A folding arm feels for the work's surface, and this part carries it up and down behind a slot. Sizes count from the arm's pivot: x right, y back, z up.

- Rail runner: face at x -5, M3 threads at y 0.5 and 15.5, z -14.5.
- Arm with clutch: fills x -2 to 4.5, on a spindle with a 10 mm journal left and a 5 mm one right.
- Gear motor: against x 7.2, M2 threads at y ±3.3, z 11, screwed from the left.
- Stops: the upright arm's heel at y 7; the lowered arm's elbow at y 6.5, z -16.5, adjustable, under 0.27 N m.
- Upright M3 rod at x 7.5, y 10.5, its thread ending at z 7.
- Wire holder: M2 screws at x 2, z -5 and 3, on a face at y 14.

The column's front wall is at y -7.5. Downward travel ends on the machine's base, 25 under the pivot. Yearly need: 2,000.

Both spindle bearings, the runner's face and the stops must agree, so one piece of 6061 holds them all. Its outline is milled from the motor's side and its gap from the front, and both bearings are reamed in line.

Two cheeks straddle the arm with a gap from x -2.2 to 4.7, 0.2 clear at each end. The left one is 2.8 thick and lies on the runner; the right one is 2.5 and carries the motor. The left cheek ends at z 7, so a driver reaches the motor's screws at z 11.

Behind the arm a bridge joins the cheeks. Its front face stops the arm's heel, its top takes the rod, and its back takes the wire holder. A toe runs down from it to z -25, where it lands on the base. An M3 set screw through the toe stops the elbow: 0.27 N m at 16.5 is 16 N, which bends the 4 mm toe at only about 4 MPa.

The part in build123d (millimetres):

```python
"""Probe carriage. Two cheeks carry the arm's spindle; the bridge behind them takes the rod, and its toe the arm's stop screw."""

from typing import NamedTuple
from build123d import *

class Runner(NamedTuple):
    """A runner of the ball rail."""
    length: float
    steel_l: float  # between its end caps
    pitch: float  # of its threads, along the rail


FOOT_H = 3
BASE_T = 6
BASE_TOP = FOOT_H + BASE_T
COLUMN_W = 74
COLUMN_H = 291
COLUMN_SIDE = 6
COLUMN_IN = COLUMN_W / 2 - COLUMN_SIDE
PROBE_X = -16.5
RAIL_Y = -15.5
RAIL_SEAT = 0.5
RUNNER_H = 10
RUNNER_ACROSS = 15
SHORT_RUNNER = Runner(28.9, 18.9, 10)
RUNNER_HEIGHTS = (189, 277)  # two other runners on the same rail, which don't carry this part
RAIL_X = -COLUMN_IN - RAIL_SEAT
RUNNER_X = RAIL_X + RUNNER_H
LEAD_IN = 0.5
PIVOT_Y, PIVOT_Z = -23.5, 82
ARM_OFFSET = 16.5
ELBOW_D = 13
CARRIAGE_X, CHEEK_GAP, GEARBOX_FACE, LUG_FACE = RUNNER_X - PROBE_X, (-2.2, 4.7), 7.2, 11
CARRIAGE_Y, CARRIAGE_LOW, CARRIAGE_R, CHEEK_TOP, RUNNER_DROP = (-6.5, 19.5), -18, 2.5, 14, 9.5
BRIDGE_Y, BRIDGE_Z, TOE_Y, TOE_L = (7, 14), (-9, 7), (7, 11), 25
SPINDLE_HEAD = 10
SPINDLE_D = 6
SPINDLE_TIP = 5
GEARBOX_W = 12
GEARBOX_HOLES = [(-3.3, 11), (3.3, 11)]
ROD_X = -9
ROD_Y = -13
ROD_D = 3
ROD_THREAD_L = 8
ROD_Z = PIVOT_Z + BRIDGE_Z[1] - ROD_THREAD_L
CELL_THREAD = 16
LENS_THREAD = 52
RING_THREAD = 60
CLIP_ARM_T = 2
CLIP_ARM_HOLES = [(2, -5), (2, 3)]
PITCH = {2: 0.4, 2.5: 0.45, 3: 0.5, 4: 0.7, 5: 0.8, SPINDLE_D: 0.75, CELL_THREAD: 0.5, LENS_THREAD: 1, RING_THREAD: 0.75}
CLEARANCE = {2: 2.2, 2.5: 2.9, 3: 3.4, 4: 4.5, 5: 5.5}
COUNTERBORE = {2.5: 5, 3: 6, 4: 7.5, 5: 9.5}
SUNK_HEAD = 2.24  # x d
SUNK = "ISO10642"
PAN = "ISO7045"
GRUB = "ISO4026"
UP = (0, 0, 1)
RIGHT = (1, 0, 0)
LEFT = (-1, 0, 0)
REAR = (0, 1, 0)
SIDES = (-1, 1)
ABOVE = (Align.CENTER, Align.CENTER, Align.MIN)
BELOW = (Align.CENTER, Align.CENTER, Align.MAX)


def facing(point, way, x_way=None):
    """A place whose z axis points the given way."""
    return Plane(point, x_dir=x_way or (REAR if way[0] else RIGHT), z_dir=way).location


RAIL, PROBE_RUNNER, *LIFT_RUNNERS = [facing((RAIL_X, RAIL_Y, z), RIGHT, UP) for z in (BASE_TOP + COLUMN_H / 2, PIVOT_Z - RUNNER_DROP, *RUNNER_HEIGHTS)]
PIVOT = Pos(PROBE_X, PIVOT_Y, PIVOT_Z)
SPINDLE = PIVOT * facing((0, 0, 0), RIGHT)
ROD = Pos(ROD_X, ROD_Y, ROD_Z)


class Screws(NamedTuple):
    standard: str
    d: float
    length: float
    seats: list
    spare: float = 2  # in a blind hole, the pitches that the tap runs past the tip, and the drill past the tap


def seats(place, way, points):
    """Screw seats at points of a place, with the heads looking one way."""
    return [place * facing(point, way) for point in points]


def corners(width, length):
    return [(x * width / 2, y * length / 2) for x in SIDES for y in SIDES]


def runner_holes(runner):
    return corners(runner.pitch, RUNNER_ACROSS)


def level(points, z):
    return [(x, y, z) for x, y in points]


CARRIAGE_SCREWS = Screws(SUNK, 3, 5, seats(PROBE_RUNNER, UP, level(runner_holes(SHORT_RUNNER)[:2], PROBE_X + CHEEK_GAP[0] - RAIL_X)))
ARM_STOP_SCREWS = Screws(GRUB, 3, 5, seats(PIVOT, REAR, [(0, ELBOW_D / 2 + 5, -ARM_OFFSET)]))  # behind the lowered arm's elbow; a turn moves the pin at the arm's end, 150 in front of the pivot, by 4.5
GEARBOX_SCREWS = Screws(PAN, 2, 5, seats(PIVOT, LEFT, [(CHEEK_GAP[1], y, z) for y, z in GEARBOX_HOLES]))
CLIP_ARM_SCREWS = Screws(SUNK, 2, 6, seats(PIVOT, REAR, [(x, BRIDGE_Y[1] + CLIP_ARM_T, z) for x, z in CLIP_ARM_HOLES]))
ROD_END = Screws(GRUB, ROD_D, ROD_THREAD_L, [ROD * Pos(0, 0, ROD_THREAD_L)])


def within(place, spots):
    """Places of the product, as the piece that stands at place sees them."""
    return Locations(*[place.inverse() * spot for spot in spots])


def slab(x, y, z, mode=Mode.ADD):
    """A block between two values on each axis."""
    with Locations((sum(x) / 2, sum(y) / 2, sum(z) / 2)):
        Box(abs(x[1] - x[0]), abs(y[1] - y[0]), abs(z[1] - z[0]), mode=mode)


def round_bar(d, z0, z1, mode=Mode.ADD):
    """A cylinder on the z axis."""
    with Locations((0, 0, z0)):
        Cylinder(d / 2, z1 - z0, align=ABOVE, mode=mode)


def bore(d, z0, z1):
    round_bar(d, z0, z1, Mode.SUBTRACT)


def lead_in(d, z, size=LEAD_IN):
    """A chamfer at the upper mouth of a bore."""
    with Locations((0, 0, z)):
        Cone(d / 2, d / 2 + size, size, align=BELOW, mode=Mode.SUBTRACT)


def clearance_holes(screws, place, depth, counterbore=0):
    """Holes that the screws pass, with their countersinks or counterbores."""
    with within(place, screws.seats):
        bore(CLEARANCE[screws.d], -depth, 0)
        if screws.standard == SUNK:
            lead_in(screws.d, 0, (SUNK_HEAD - 1) * screws.d / 2)
        if counterbore:
            bore(COUNTERBORE[screws.d], 0, counterbore)


def thread_depth(screws):
    """From the seat to the end of a blind thread."""
    return screws.length + screws.spare * PITCH[screws.d]


def tapped_holes(screws, place, through=0):
    """Threads for the screws: blind, with the tap drill's extra depth, or through to that depth under the seat."""
    pitch = PITCH[screws.d]
    with within(place, screws.seats):
        bore(screws.d, -(through or thread_depth(screws)), 0)
        if not through:
            bore(screws.d - pitch, -thread_depth(screws) - screws.spare * pitch, 0)


(front, rear), (low, top), half = CARRIAGE_Y, BRIDGE_Z, GEARBOX_W / 2
toe = [(y, -TOE_L) for y in TOE_Y]
with BuildPart() as carriage:
    with BuildSketch(Plane.YZ.offset(CARRIAGE_X)):
        Polygon((front, top), (front, CARRIAGE_LOW), *toe, (rear, CARRIAGE_LOW), (rear, low), (BRIDGE_Y[1], top), align=None)
    extrude(amount=CHEEK_GAP[0] - CARRIAGE_X)
    with BuildSketch(Plane.YZ.offset(CARRIAGE_X)) as body:
        hollow = [(TOE_Y[0], -half), (TOE_Y[1], low), (half, top)]
        Polygon((front, CHEEK_TOP), (front, -half), hollow[0], *toe, hollow[1], (BRIDGE_Y[1], low), (BRIDGE_Y[1], top), hollow[2], (half, CHEEK_TOP), align=None)
        fillet([body.vertices().sort_by_distance(corner)[0] for corner in hollow], CARRIAGE_R)
    extrude(amount=GEARBOX_FACE - CARRIAGE_X)
    slab((GEARBOX_FACE, LUG_FACE), BRIDGE_Y, BRIDGE_Z)
    slab(CHEEK_GAP, (front, BRIDGE_Y[0]), (-TOE_L, CHEEK_TOP), Mode.SUBTRACT)
    slab((CARRIAGE_X, 0), (front, BRIDGE_Y[0]), (top, CHEEK_TOP), Mode.SUBTRACT)  # the driver's way to the motor's screws
    with within(PIVOT, [SPINDLE]):
        bore(SPINDLE_HEAD, CARRIAGE_X, 0)
        bore(SPINDLE_TIP, 0, GEARBOX_FACE)
    tapped_holes(ROD_END, PIVOT)
    tapped_holes(CLIP_ARM_SCREWS, PIVOT)
    tapped_holes(ARM_STOP_SCREWS, PIVOT, through=ARM_STOP_SCREWS.length)
    clearance_holes(GEARBOX_SCREWS, PIVOT, GEARBOX_FACE - CHEEK_GAP[1])
    clearance_holes(CARRIAGE_SCREWS, PIVOT, CHEEK_GAP[0] - CARRIAGE_X)

result = carriage.part
```
